A toy car's motor drives an upright shaft through a worm, and this is the wheel on that shaft. The acetal worm is single-start, right-handed, module 0.5, 20° pressure angle, 5 mm pitch diameter and 10 mm long. Its axis is level and passes 11 mm from the shaft's.

Heights from a level 0.075 mm above the worm's axis: the shaft has a shoulder, 2.8 mm across, at −1.6, and above it is 2 mm thick and knurled. The wheel is pressed on from above. A fixed bearing boss ends at −1.85 and another begins at +3.25. Between them the wheel must set the shaft's end float, about 0.25 mm each way. Nothing else comes within 9.7 mm of the shaft's axis.

The shaft turns at about 335 rpm, lightly greased. A shove on the car puts up to 131 N mm on the wheel while the worm stands still. Yearly need: 30,000.

The centre distance leaves a pitch radius of 11 − 2.5 = 8.5 mm, so the wheel has 34 teeth of module 0.5 and is 18 mm across. It is moulded in acetal, the usual plastic for toy gears. Against a worm of the same plastic it wears faster than against another, so the mesh must not run dry.

The shove puts 131 / 8.5 = 15.4 N on a tooth. With teeth 2.2 mm wide and a form factor of 0.37, that is 15.4 / (2.2 × 0.5 × 0.37) = 38 MPa, against about 60 for acetal. The teeth are thinned by 0.12 mm for backlash. That leaves 0.85 mm of 0.96 at the root and raises the stress to 38 × (0.96 / 0.85)² = 48 MPa, which acetal still bears.

The hub is 4.2 mm across and runs from −1.6 to +3.0. It stops on the shoulder, and its end faces leave 0.25 mm to each boss. Its length, less a lead-in of 0.2 mm at each end, also gives the 1.95 mm bore 4.2 mm on the knurl.

A dish 0.6 mm deep in the upper face thins the web to 1.6 mm. The gate sits under the web, so that no stub stands on a thrust face.

CAD program (build123d, mm):

```python
"""Worm wheel. z = 0 is the middle of the teeth."""

import math
from build123d import *

UP = Align.CENTER, Align.CENTER, Align.MIN
DOWN = Align.CENTER, Align.CENTER, Align.MAX
LEAD_IN = 0.3
ROOT_R = 0.3  # in the corners of moulded pockets
WIRE = 2
PRESS = 0.05  # on the plain shaft; the knurl's crests make it 0.2
PRESS_BORE = WIRE - PRESS
MODULE, PRESSURE_ANGLE = 0.5, 20
WHEEL_TEETH, WHEEL_W, WHEEL_THIN, WHEEL_RIM, WHEEL_DISH = 34, 2.2, 0.12, 1.9, 0.6
GEAR_HUB_D, WHEEL_HUB_BELOW, WHEEL_HUB_ABOVE = 4.2, 1.6, 3


def at_angle(radius, degrees):
    return radius * math.cos(math.radians(degrees)), radius * math.sin(math.radians(degrees))


def bore_profile(d, z0, z1, lead=LEAD_IN):
    """Half the section of a bore along z, with a lead-in at each end."""
    r = d / 2
    with BuildSketch(Plane.XZ) as profile:
        Polygon((0, z0), (r + lead, z0), (r, z0 + lead), (r, z1 - lead), (r + lead, z1), (0, z1), align=None)
    return profile.sketch


def gear_outline(module, teeth, thin=0, shift=0):
    """Involute teeth, thinned for backlash, with one tooth on +x."""
    pitch = module * teeth / 2
    base, flank = pitch * math.cos(math.radians(PRESSURE_ANGLE)), pitch + shift * module
    tip, root = flank + module, flank - 1.25 * module
    start = max(base, root)
    thick = module * (math.pi / 2 + 2 * shift * math.tan(math.radians(PRESSURE_ANGLE))) - thin

    def involute(r):
        angle = math.acos(base / r)
        return math.tan(angle) - angle

    def half(r):
        return math.degrees(thick / (2 * pitch) + involute(pitch) - involute(max(r, base)))

    with BuildSketch() as outline:
        with BuildLine():
            for k in range(teeth):
                middle = 360 * k / teeth
                for side in (-1, 1):
                    ThreePointArc(*(at_angle(r, middle + side * half(r)) for r in (start, flank, tip)))
                    if start > root:
                        Line(*(at_angle(r, middle + side * half(r)) for r in (root, start)))
                ThreePointArc(*(at_angle(tip, middle + side * half(tip)) for side in (-1, 0, 1)))
                ThreePointArc(*(at_angle(root, middle + a) for a in (half(root), 180 / teeth, 360 / teeth - half(root))))
        make_face()
    return outline.sketch


teeth = gear_outline(MODULE, WHEEL_TEETH, WHEEL_THIN)
with BuildPart() as wheel:
    extrude(teeth, WHEEL_W / 2, both=True)
    with Locations((0, 0, WHEEL_W / 2)):
        Cylinder(MODULE * WHEEL_TEETH / 2 - WHEEL_RIM, WHEEL_DISH, align=DOWN, mode=Mode.SUBTRACT)
    with Locations((0, 0, -WHEEL_HUB_BELOW)):
        Cylinder(GEAR_HUB_D / 2, WHEEL_HUB_BELOW + WHEEL_HUB_ABOVE, align=UP)
    web = wheel.edges().filter_by_position(Axis.Z, -WHEEL_W / 2, WHEEL_W / 2 - WHEEL_DISH / 2)
    fillet(web.filter_by(lambda e: e.is_closed), ROOT_R)
    revolve(bore_profile(PRESS_BORE, -WHEEL_HUB_BELOW, WHEEL_HUB_ABOVE, 0.2), Axis.Z, mode=Mode.SUBTRACT)

result = wheel.part
```
